The job is to turn a crank's circle into a straight stroke. A bearing 22 mm across and 7 mm wide orbits at 12.7 mm radius, 72 times a minute, and pushes with up to 220 N at mid-stroke. It's pushed in from above, blind.

Your part carries two rods on one line through its centre, pointing opposite ways. Each rod ends in a 6.97 mm spigot that begins 14.5 mm from the centre and is 8.5 mm long, with a 3 mm cross hole 19 mm from the centre. Two plastic pads with 3.04 mm studs go underneath, 28 mm either side of the rod line.

It moves in a cavity 74 mm square with 14 mm corner radii. From the bearing's mid-plane, the floor is 8 mm down and the crank's web 6.5 mm up. Dry helium, no oil; 600 a year.

A rolling bearing needs a hard, straight track, so I mill the yoke from heat-treated 42CrMo4, then induction-harden and grind the slot. At 220 N the contact pressure is about 320 MPa.

The slot is 22.06 mm wide, so the bearing touches one side at a time and can roll. It's 49 mm long, for 25.4 mm of travel plus 22 of bearing. A 1 mm chamfer on its upper edge guides the bearing in.

Outside it is 46 × 64 mm and 12 thick. At each end of the stroke that leaves 1.3 mm to the cavity's wall. Square corners would hit the cavity's radii there, so they are rounded to 14 mm. Above, 0.5 mm remains under the web.

The rod sockets are 7 mm and blind, stopping 3 mm behind the tracks, so the bearing never crosses a hole. Pin and pad holes are 2.98 mm, for a press fit.

The model, in build123d:

```python
"""Yoke."""

from build123d import *

YOKE, YOKE_R, YOKE_T, SLOT, SLOT_R, SLOT_LEAD = (46, 64), 14, 12, (22.06, 49), 6, 1
YOKE_SEAT = 2.98
YOKE_PIN_X = 19
PAD_Y = 28
YOKE_HOLES = [(YOKE_PIN_X, 0), (0, PAD_Y), (-YOKE_PIN_X, 0), (0, -PAD_Y)]
ROD_SOCKET = 7
ROD_FLOOR = 14
UP = (Align.CENTER, Align.CENTER, Align.MIN)


def disc(d, z0, z1, mode=Mode.ADD):
    with Locations((0, 0, min(z0, z1))):
        Cylinder(d / 2, abs(z1 - z0), align=UP, mode=mode)


def bore(d, z0, z1):
    disc(d, z0, z1, Mode.SUBTRACT)


def radial(n, z):
    """n places round the axis, each with its z pointing outward."""
    return [Pos(0, 0, z) * Rot(0, 0, 360 * k / n) * Rot(0, 90, 0) for k in range(n)]


with BuildPart() as p:
    with BuildSketch():
        RectangleRounded(*YOKE, YOKE_R)
        RectangleRounded(*SLOT, SLOT_R, mode=Mode.SUBTRACT)
        with Locations(YOKE_HOLES):
            Circle(YOKE_SEAT / 2, mode=Mode.SUBTRACT)
    extrude(amount=YOKE_T / 2, both=True)
    chamfer(p.faces().sort_by(Axis.Z)[-1].inner_wires().sort_by(SortBy.LENGTH)[-1].edges(), SLOT_LEAD)
    with Locations(radial(2, 0)):
        bore(ROD_SOCKET, ROD_FLOOR, YOKE[0])

result = p.part
```
